At the rear of a servo motor, this part holds the bearing, the encoder and the power receptacle. Measured forward from its rear face, in mm, the octagonal stator, 140 across flats, meets it at 37, with four M5 bolts from behind and two 4 mm pins on a 140 circle. Coil heads reach back to 24 outside radius 47. The 40 x 12 bearing slides from 16 to 28, with a wave washer in the 2 behind it. The encoder seats at -1: 40 mm spigot 6 long, four M4 on a 74 circle, 62 x 1.5 O-ring, 5 mm contact at radius 24. The receptacle's face is centred at 17.5, 85 above the axis, with M3 threads on a 27 square and four leads below. A guard lies at 26 on four M3, also on a 74 circle. Earth needs an M4 screw. Bearing load is 556 N; coolant outside; 20,000 a year.

The shape is a cup with a hub inside and a tower on top, which one die with a slide can form in A380. The outside tapers from 140 to 138 across flats toward the rear, and that taper is the die's draft.

Walls are 3.5. The hub, 48 across, stands on seven ribs; the eighth place, under the receptacle, stays open for the leads. The pedestal is 35 square, and the slide cores its 27 mm cable way, leaving metal in the corners for the M3 threads.

The bolt lugs are long, so their holes are cored from both ends. The bearing's bore is H7 and 15 deep, which leaves the ring room to slide against its washer. A shoulder 3 thick parts it from the encoder's register.

Joint, encoder seat and pedestal top are milled. Posts on the 74 circle serve twice: M4 threads from behind for the encoder, M3 threads in front for the guard.

CAD program (FreeCAD, mm):

```python
"""Rear bracket: origin in the middle of its rear face, Z forward and Y up.

STACK_REAR, REAR_FACE, REAR_SEAT and GUARD_AT are measured from the motor's mounting face, 98 ahead of that origin.
"""

import math
import FreeCAD as App
import Part
from FreeCAD import Vector

FLANGE = 142
BODY_AF, REAR_AF, BODY_R, BODY_BLEND = 140, 138, 3, 1
STACK_REAR = -61
REAR_FACE = -98
REAR_L = STACK_REAR - REAR_FACE
TIE_PCD = 140
TIE_M = 5
TIE_ANGLE = 22.5
DOWEL_D = 4
DOWEL_ANGLE = 157.5
DOWEL_DEPTH = 7
STOCK = 0.5
DRAFT = 1.5
CORE_DRAFT = 2
WALL, RIB, LUG_R = 3.5, 3.4, 4.75
LEAD_IN = 0.5
ROOM_AF = BODY_AF - 2 * WALL
METRIC = {2.5: (0.45, 2.05, 2.9), 3: (0.5, 2.5, 3.4), 4: (0.7, 3.3, 4.5), 5: (0.8, 4.2, 5.5), 8: (1.25, 6.8, 9)}
REAR_BEARING = (17, 40, 12, 24.4)  # 6203
REAR_SEAT = -70
REAR_HUB_D, REAR_SHOULDER_D, REAR_SHOULDER_T = 48, 32, 3
WAVE_GAP = 2
GUARD_AT = -72
GUARD_M = 3
GUARD_DEPTH = 6.5
PEDESTAL, PEDESTAL_TOP, PEDESTAL_R, PEDESTAL_DRAFT = 35, 85, 1.5, 1
PEDESTAL_WAY, PEDESTAL_DEPTH = 27, 8.5  # cable way; depth of the threads
SOCKET_SCREWS = 27
SOCKET_M = 3
EARTH_R = 44
EARTH_M = 4
EARTH_TOP = 14
EARTH_DEPTH = 8.5
SEAT_D, SEAT_H, REGISTER_L = 86, 1, 7
BASE_PCD = 74
BASE_M = 4
BASE_DEPTH = 8.5
SPIGOT_D = 40
FEED_R = 24
FEED_ANGLE = 67.5
FEED_D = 5
FEED_DEPTH = 10
CORD = 1.5
CORD_GROOVE = 2.1
SEAT_RING, SEAT_GROOVE_DEPTH = 62, 1.2  # O-ring in the face of the seat, round spigot and contacts

ORIGIN, X, Y, Z = Vector(0, 0, 0), Vector(1, 0, 0), Vector(0, 1, 0), Vector(0, 0, 1)


def tan(degrees):
    return math.tan(math.radians(degrees))


def polar(radius, degrees, z=0):
    return Vector(radius * math.cos(math.radians(degrees)), radius * math.sin(math.radians(degrees)), z)


def around(radius, count, start, z=0):
    """Points evenly spaced on a circle."""
    return [polar(radius, start + 360 / count * k, z) for k in range(count)]


def copies(shape, points):
    return [shape.translated(point) for point in points]


def turned(corners):
    """A round piece from half of its section, in (radius, height) corners; a third number rounds that corner."""
    points = [Vector(corner[0], 0, corner[1]) for corner in corners]
    bends = []
    for i, corner in enumerate(corners):
        p = points[i]
        if len(corner) == 3:
            radius = corner[2]
            a = (points[i - 1] - p).normalize()
            b = (points[(i + 1) % len(points)] - p).normalize()
            half = a.getAngle(b) / 2
            reach = radius / math.tan(half)
            middle = (a + b).normalize() * (radius / math.sin(half) - radius)
            bends.append((p + a * reach, p + middle, p + b * reach))
        else:
            bends.append((p, None, p))
    edges = []
    for i, (start, middle, end) in enumerate(bends):
        edges.append(Part.makeLine(bends[i - 1][2], start))
        if middle is not None:
            edges.append(Part.Arc(start, middle, end).toShape())
    return Part.Face(Part.Wire(edges)).revolve(ORIGIN, Z, 360)


def corner_arcs(flat, half, angle, radius, lug=None):
    """Arcs (centre, radius, from, to) at a corner of a regular polygon whose flats are at the distance flat.

    half is half the angle between the normals of the two flats; lug is the (distance, radius) of a lug in the corner.
    """
    if lug is None:
        return [(polar((flat - radius) / math.cos(math.radians(half)), angle), radius, angle - half, angle + half)]
    distance, lug_r = lug
    centre, reach = polar(distance, angle), lug_r + radius
    lean = math.degrees(math.asin((radius - flat + distance * math.cos(math.radians(half))) / reach))
    start, end = angle - half - 90 - lean, angle + half - 270 + lean
    return [
        (centre + polar(reach, start), radius, angle - half, start + 180),
        (centre, lug_r, start, end),
        (centre + polar(reach, end), radius, end + 180, angle + half),
    ]


def loop(arcs, z, inset=0):
    """A closed wire of arcs joined by their tangents, drawn in by inset."""
    arcs = [(centre + Vector(0, 0, z), radius - inset if end > start else radius + inset, start, end)
            for centre, radius, start, end in arcs]
    centre, radius, start, end = arcs[-1]
    last = centre + polar(radius, end)
    edges = []
    for centre, radius, start, end in arcs:
        first = centre + polar(radius, start)
        if (first - last).Length > 1e-6:
            edges.append(Part.makeLine(last, first))
        edges.append(Part.makeCircle(radius, centre, Z, min(start, end), max(start, end)))
        last = centre + polar(radius, end)
    return Part.Wire(edges)


def drafted(arcs, z, height, draft):
    """A block that narrows from the plane z on."""
    return Part.makeLoft([loop(arcs, z), loop(arcs, z + height, abs(height) * tan(draft))], True, True)


def octagon(across, radius=BODY_R):
    arcs = []
    for k in range(8):
        arcs += corner_arcs(across / 2, 22.5, 22.5 + 45 * k, radius)
    return arcs


def square(across, radius, lug=None):
    arcs = []
    for k in range(4):
        arcs += corner_arcs(across / 2, 45, 45 + 90 * k, radius, lug)
    return arcs


def room_outline():
    """Inside of a bracket at its joint, with lugs for the tie bolts and dowels."""
    lugs = [TIE_ANGLE + 90 * k for k in range(4)] + [DOWEL_ANGLE, DOWEL_ANGLE + 180]
    arcs = []
    for k in range(8):
        angle = 22.5 + 45 * k
        arcs += corner_arcs(ROOM_AF / 2, 22.5, angle, 3.5, (TIE_PCD / 2, LUG_R) if angle in lugs else None)
    return arcs


def drill_depth(size, depth):
    return depth + round(2 * METRIC[size][0] * 2) / 2


def tapped(size, depth):
    """A blind tapped hole with a countersunk mouth, from z = 0 down."""
    r, core, sink, floor = size / 2, METRIC[size][1] / 2, 0.05 * size, -drill_depth(size, depth)
    return turned([(0, 0), (r + sink, 0), (r, -sink), (r, -depth), (core, -depth), (core, floor), (0, floor)])


def dowel_hole(diameter=DOWEL_D, depth=DOWEL_DEPTH):
    """Reamed H7, from z = 0 down."""
    r = diameter / 2
    return turned([(0, 0), (r + 0.3, 0), (r, -0.3), (r, -depth), (r - 0.1, -depth), (r - 0.1, -depth - 1), (0, -depth - 1)])


def core_pin(diameter, depth):
    """A cored hole, from z = 0 down."""
    return turned([(0, 0), (diameter / 2, 0), (diameter / 2 - depth * tan(CORE_DRAFT), -depth, 0.6), (0, -depth)])


def back(shape):
    """Turned over, to go from z = 0 up."""
    return shape.rotated(ORIGIN, Y, 180)


def ribs(profile, angles, root, height):
    """Radial ribs with draft, standing on the plane z = root and trimmed to a round profile."""
    wires = []
    for z, inset in ((root, 0), (root + height, height * tan(DRAFT))):
        x1, x2, y = 15 + inset, 75 - inset, RIB / 2 - inset
        wires.append(Part.makePolygon([Vector(x1, -y, z), Vector(x2, -y, z), Vector(x2, y, z), Vector(x1, y, z), Vector(x1, -y, z)]))
    web = Part.makeLoft(wires, True, True)
    trim = turned(profile)
    return [web.rotated(ORIGIN, Z, angle).common(trim) for angle in angles]


REAR_SLOPE = (BODY_AF - REAR_AF) / 2 / REAR_L
REAR_HUB_TOP = REAR_SEAT - REAR_FACE + 1
REAR_FLOOR = REAR_SEAT - REAR_BEARING[2] - WAVE_GAP - REAR_FACE
REGISTER_FLOOR = REAR_FLOOR - REAR_SHOULDER_T
GUARD_SEAT = GUARD_AT - REAR_FACE
LUG_CORES = ((4, TIE_ANGLE, TIE_M, 17, 17), (2, DOWEL_ANGLE, DOWEL_D - 0.3, 12, 17))


def rear_room():
    """What the core half of the die leaves hollow."""
    hub = REAR_HUB_D / 2
    room = drafted(room_outline(), REAR_L + STOCK, WALL - REAR_L - STOCK, CORE_DRAFT)
    room = room.makeFillet(1.5, [e for e in room.Edges if e.CenterOfMass.z < WALL + 0.01])
    room = room.cut(turned([(0, 0), (hub + 3, 0), (hub + 3, WALL), (hub + 0.6, WALL, 1.5), (hub - 0.2, REAR_HUB_TOP, 1), (0, REAR_HUB_TOP)]))
    room = room.cut(ribs([(hub - 2, 0), (hub - 2, 22), (hub + 2, 22), (BASE_PCD / 2 - 2, 11, 5), (75, 9), (75, 0)], [45 * k for k in range(8) if k != 2], 2, 22))
    posts = around(BASE_PCD / 2, 4, 45, 2)
    room = room.cut([Part.makeCone(4.6, 4.1, BASE_DEPTH + 2, point) for point in posts])
    room = room.cut([Part.makeCone(3.7, 3, GUARD_SEAT + STOCK - 2, point) for point in posts])
    return room.cut(Part.makeCone(4.8, 4.3, EARTH_TOP + STOCK - 2, Vector(-EARTH_R, 0, 2)))


def pedestal_plane(height):
    return App.Placement(Vector(0, height, PEDESTAL / 2), App.Rotation(X, -90))


def pedestal():
    """With the blend at its foot, on a slab that is sunk in the bracket's top flat."""
    top, foot = REAR_AF / 2 - 0.02, ROOM_AF / 2
    side = PEDESTAL / 2 + 3
    corners = [(foot, -REAR_L), (top - REAR_SLOPE * REAR_L, -REAR_L), (top + REAR_SLOPE * 2 * REAR_L, 2 * REAR_L), (foot, 2 * REAR_L)]
    slab = Part.Face(Part.makePolygon([Vector(-side, y, z) for y, z in corners + corners[:1]])).extrude(Vector(2 * side, 0, 0))
    block = drafted(square(PEDESTAL, PEDESTAL_R), 0, PEDESTAL_TOP + STOCK - foot, PEDESTAL_DRAFT)
    block = slab.fuse(block.transformed(pedestal_plane(foot).toMatrix())).removeSplitter()
    blend = []
    for e in block.Edges:
        c = e.CenterOfMass
        if abs(c.y - top - REAR_SLOPE * c.z) < 0.01 and abs(c.x) < side - 1 and e.Length < 2 * side - 1:
            blend.append(e)
    block = block.makeFillet(BODY_BLEND, blend)
    return block.common(Part.makeBox(FLANGE, 2 * FLANGE, REAR_L, Vector(-FLANGE / 2, -FLANGE, 0)))


def cable_way():
    """The slide's core through the pedestal."""
    mouth = square(PEDESTAL_WAY, 2.5, (SOCKET_SCREWS / 2 * math.sqrt(2), 3.6))
    way = drafted(mouth, 0, ROOM_AF / 2 - 2.5 - PEDESTAL_TOP, CORE_DRAFT)
    return way.transformed(pedestal_plane(PEDESTAL_TOP + STOCK).toMatrix())


def rear_casting():
    """As it leaves the die, with stock on the faces that are machined."""
    bore, register, shoulder = REAR_BEARING[1] / 2 - STOCK + 0.1, SPIGOT_D / 2 - STOCK + 0.1, REAR_SHOULDER_D / 2
    casting = drafted(octagon(BODY_AF + 2 * STOCK * REAR_SLOPE, BODY_R + 0.5), REAR_L + STOCK, -REAR_L - STOCK, math.degrees(math.atan(REAR_SLOPE)))
    casting = casting.fuse(pedestal()).removeSplitter()
    casting = casting.fuse(Part.makeCone(SEAT_D / 2 - 0.2, SEAT_D / 2, SEAT_H + STOCK, Vector(0, 0, -SEAT_H - STOCK))).removeSplitter()
    casting = casting.cut(rear_room())
    casting = casting.cut(cable_way())
    casting = casting.cut(turned([(0, -3), (register + 0.05, -3), (register - 0.55, REGISTER_FLOOR, 1), (shoulder - 0.2, REGISTER_FLOOR), (shoulder, REAR_FLOOR + STOCK),
                                  (bore - 0.55, REAR_FLOOR + STOCK, 0.8), (bore, REAR_HUB_TOP + 1), (0, REAR_HUB_TOP + 1)]))
    for count, angle, front_d, front_l, rear_l in LUG_CORES:
        casting = casting.cut(copies(core_pin(front_d, front_l), around(TIE_PCD / 2, count, angle, REAR_L + STOCK)))
        casting = casting.cut(copies(back(core_pin(TIE_M, rear_l)), around(TIE_PCD / 2, count, angle)))
    casting = casting.cut(copies(back(core_pin(METRIC[BASE_M][1] - 0.2, BASE_DEPTH + 1)), around(BASE_PCD / 2, 4, 45, -SEAT_H - STOCK)))
    return casting.cut(core_pin(METRIC[EARTH_M][1] - 0.2, EARTH_DEPTH + 1).translated(Vector(-EARTH_R, 0, EARTH_TOP + STOCK)))


bore, register = REAR_BEARING[1] / 2, SPIGOT_D / 2
bracket = rear_casting()
# joint face, encoder seat and top of the pedestal
bracket = bracket.common(Part.makeBox(200, 200, REAR_L + SEAT_H, Vector(-100, PEDESTAL_TOP - 200, -SEAT_H)))
# bearing seat and encoder register, both H7
bracket = bracket.cut(turned([(0, REAR_FLOOR), (bore, REAR_FLOOR), (bore, REAR_HUB_TOP - LEAD_IN), (bore + LEAD_IN, REAR_HUB_TOP), (0, REAR_HUB_TOP)]))
bracket = bracket.cut(turned([(0, REGISTER_L - SEAT_H), (register, REGISTER_L - SEAT_H), (register, 1 - SEAT_H), (register + tan(30), -SEAT_H), (0, -SEAT_H)]))
bracket = bracket.cut([Part.makeCylinder(METRIC[TIE_M][2] / 2, REAR_L + 20, point) for point in around(TIE_PCD / 2, 4, TIE_ANGLE, -10)])
bracket = bracket.cut(copies(dowel_hole(), around(TIE_PCD / 2, 2, DOWEL_ANGLE, REAR_L)))
bracket = bracket.cut(copies(back(tapped(BASE_M, BASE_DEPTH)), around(BASE_PCD / 2, 4, 45, -SEAT_H)))
socket_hole = tapped(SOCKET_M, PEDESTAL_DEPTH).transformed(pedestal_plane(PEDESTAL_TOP).toMatrix())
bracket = bracket.cut(copies(socket_hole, [Vector(x * SOCKET_SCREWS / 2, 0, z * SOCKET_SCREWS / 2) for x in (-1, 1) for z in (-1, 1)]))
# groove for the O-ring under the encoder, and seat of the thermostat's contact
groove = SEAT_RING / 2 + CORD / 2
inner, outer = groove - CORD_GROOVE / 2, groove + CORD_GROOVE / 2
low, high = -SEAT_H - SEAT_GROOVE_DEPTH, -SEAT_H + SEAT_GROOVE_DEPTH
bracket = bracket.cut(turned([(inner, low), (outer, low), (outer, high), (inner, high)]))
bracket = bracket.cut(Part.makeCylinder(FEED_D / 2, FEED_DEPTH, polar(FEED_R, FEED_ANGLE, -SEAT_H)))
# posts for the lead guard, spot-faced
posts = around(BASE_PCD / 2, 4, 45, GUARD_SEAT)
bracket = bracket.cut([Part.makeCylinder(6, 2, point) for point in posts])
bracket = bracket.cut(copies(tapped(GUARD_M, GUARD_DEPTH), posts))
# earth point, spot-faced
earth = Vector(-EARTH_R, 0, EARTH_TOP)
bracket = bracket.cut(Part.makeCylinder(6, 2, earth))
bracket = bracket.cut(tapped(EARTH_M, EARTH_DEPTH).translated(earth))

result = bracket.removeSplitter()
Part.show(result)
```
